A conveyor's roller bed stands on cranks that raise and lower it. This piece joins the bed to a crank.

Its pivot is a shoulder screw in the crank, 16 mm in diameter with a shoulder 16 mm long. A plain bush goes between them: 16 mm inside, 18 mm outside, 15 mm long. The bed's cross tube is 40 mm wide, with corners rounded to 4.5 mm, and runs parallel to the pivot; its flat underside is 118 mm above the pivot's axis, and your part is fixed to it. The bed stays level while the crank swings 11.5 degrees each way.

Normally a quarter of 2 kN rests here. If the bed jams at this corner, the lifting gear can push with 5.9 kN. Air is dusty and nobody will grease it. 120 a year.

The load runs straight from the pivot up to the tube, so a plain upright plate is enough. It is laser-cut from 15 mm S235, as thick as the bush is long, which leaves 0.5 mm of play on each side within the 16 mm shoulder.

The plate is 40 mm wide, like the tube above it, so the weld runs across the whole 31 mm flat between the tube's rounded corners. Its lower end is a half circle of 20 mm radius round the pivot, which keeps an even 11 mm of steel round the bush.

In a jam, 5,900 N over the 22 x 15 mm beside the bush gives 18 MPa, and the bush sees 5,900 / (16 x 15) = 25 MPa. Both are low for steel and for a lined dry bush.

The 18 mm seat is drilled and reamed, since a laser-cut hole is too rough for a pressed bush. A small countersink leads the bush in.

The part in build123d (millimetres):

```python
"""Bed lug. It lies flat: the pivot's axis is z, and x points up to the tube."""

from build123d import *

UP = (0, 0, 1)
RIGHT = (1, 0, 0)
LEFT = (-1, 0, 0)
BACK = (0, 1, 0)
LEAD = 1  # the lead-in countersink is this much wider than the seat
SIDE_TOP = 768
BED_RISE = 24
BED_TIE_Z = SIDE_TOP + 3
ROCKER_Z = 665
LEVER_T = 15
LEVER_R = 20
CRANK_Z = ROCKER_Z - BED_RISE / 2
SMALL_BUSH_D = 18


def on(x, y, z, way=UP, along=None):
    """A place whose own z points that way, and whose own x points along."""
    return Location(Plane((x, y, z), x_dir=along or (BACK if way in (LEFT, RIGHT) else RIGHT), z_dir=way))


def drill(d, mouths, depth, way=UP):
    """Holes into the face that looks that way."""
    with Locations(*[on(*mouth, way) for mouth in mouths]):
        Cylinder(d / 2, depth, align=(Align.CENTER, Align.CENTER, Align.MAX), mode=Mode.SUBTRACT)


def countersink(d, mouths, way=UP):
    with Locations(*[on(*mouth, way) for mouth in mouths]):
        Cone(d / 4, d / 2, d / 4, align=(Align.CENTER, Align.CENTER, Align.MAX), mode=Mode.SUBTRACT)


def tongue(length):
    """Round about the origin; its root lies on x = length."""
    with BuildSketch() as outline:
        Circle(LEVER_R)
        Rectangle(length, 2 * LEVER_R, align=(Align.MIN, Align.CENTER))
    return outline.sketch


def bush_seats(mouths):
    drill(SMALL_BUSH_D, mouths, LEVER_T)
    countersink(SMALL_BUSH_D + LEAD, mouths)


with BuildPart() as hanger:
    extrude(tongue(BED_TIE_Z - CRANK_Z), amount=LEVER_T)
    bush_seats([(0, 0, LEVER_T)])

result = hanger.part
```
